If control of a robot's elbow is lost, this part strikes the inner arm's flank and must stop the outer arm by giving way.

Datum: a point on the outer arm's centreline, 135 mm from the elbow, on a seat that faces down.
- Energy: 72 J, sideways, within 12 mm of travel. Force below 10 kN.
- The drive's own push, 0.6 kN, must leave no bend.
- First touch is by a urethane sleeve, 12 mm bore, 24 outside, 7.5 long, from 13.5 to 21 mm below the seat.
- The seat is a slot 24.2 mm wide and 4 deep, with round ends centred 65 mm to each side along the arm. Between them a rhombus is cut away to the same depth, centred on the datum, which leaves room to bend sideways. It is 180 mm long and 62 wide to its sharp corners, and 139 by 61 once these are rounded to 10 mm radius. M6 threads lie 65 mm outward and 62.5 mm toward the elbow.
- The inner arm's top passes 15 mm below the seat.
- Replaced from below after a crash.
- 600 a year, plus spares.

72 J over 12 mm asks for an even 6 kN, and steel that yields gives it. The stud stands between two legs, 14 wide and 10 thick, that end in round eyes in the slot. A leg yields at 355 x 10 x 14²/4 = 174 N m. On the 53 mm from eye to shank that is 2 x 174/0.053 = 6.6 kN, and about 6 with the twist from the low contact. The first lasting bend needs over 4 kN, far above the drive's push.

The slot's walls bear the blow, and the two screws hold the part up and keep it from tipping. The eye at the elbow is slotted by 5 mm, so it can draw in as the legs bend. The legs end 10 mm below the seat, 5 clear of the arm.

Stud and legs are milled in one piece from normalised S355 bar. It stays soft, because a harder steel would raise the force.

The model, in CadQuery:

```python
"""J2 buffer stud. z = 0 is the seat, and +x points to the elbow.

J2_BUFFER_Z and J2_STUD_SEAT are heights above the robot's foot; the program takes the seat's height off.
"""

import cadquery as cq

CLEAR = {3: 3.4, 4: 4.5, 5: 5.5, 6: 6.6, 8: 9}
LEAD_IN = 0.5  # chamfer on bores and spigots
FIT = 0.04
J2_BUFFER_D = 24
J2_BUFFER_Z = (221, 228.5)
J2_STUD = dict(nose=12, span=130, leg=14, thick=10, blend=10, screw=6, well=12, sunk=3, slide=5)  # the eye at the elbow slides as the legs bend
J2_STUD_SEAT = 242
ORIGIN = [(0, 0)]
J2_STUD_EYES = [(way * J2_STUD["span"] / 2, 0) for way in (-1, 1)]


def discs(d, z0, z1):
    return cq.Workplane("XY", origin=(0, 0, z0)).circle(d / 2).extrude(z1 - z0)


def stud_legs(z0, z1):
    """Two legs between the stud and its two eyes."""
    plane = cq.Workplane("XY", origin=(0, 0, z0))
    legs = plane.rect(J2_STUD["span"], J2_STUD["leg"]).extrude(z1 - z0)
    eyes = plane.pushPoints(ORIGIN + J2_STUD_EYES).circle(J2_BUFFER_D / 2).extrude(z1 - z0)
    return (
        legs.union(eyes)
        .edges("|Z")
        .filter(lambda e: abs(e.Center().y) > 1)
        .fillet(J2_STUD["blend"])
    )


under, (tip, shoulder) = -J2_STUD["thick"], (z - J2_STUD_SEAT for z in J2_BUFFER_Z)
nose = discs(J2_STUD["nose"] - FIT, tip, shoulder).faces("<Z").edges().chamfer(LEAD_IN)
stud = stud_legs(under, 0).union(discs(J2_BUFFER_D, shoulder, under)).union(nose)

for width, top in ((CLEAR[J2_STUD["screw"]], 0), (J2_STUD["well"], under + J2_STUD["sunk"])):
    stud = stud.cut(
        cq.Workplane("XY", origin=(0, 0, under))
        .pushPoints(J2_STUD_EYES[:1])
        .circle(width / 2)
        .extrude(top - under)
    )
    stud = stud.cut(
        cq.Workplane("XY", origin=(0, 0, under))
        .pushPoints(J2_STUD_EYES[1:])
        .slot2D(J2_STUD["slide"] + width, width)
        .extrude(top - under)
    )

result = stud
```
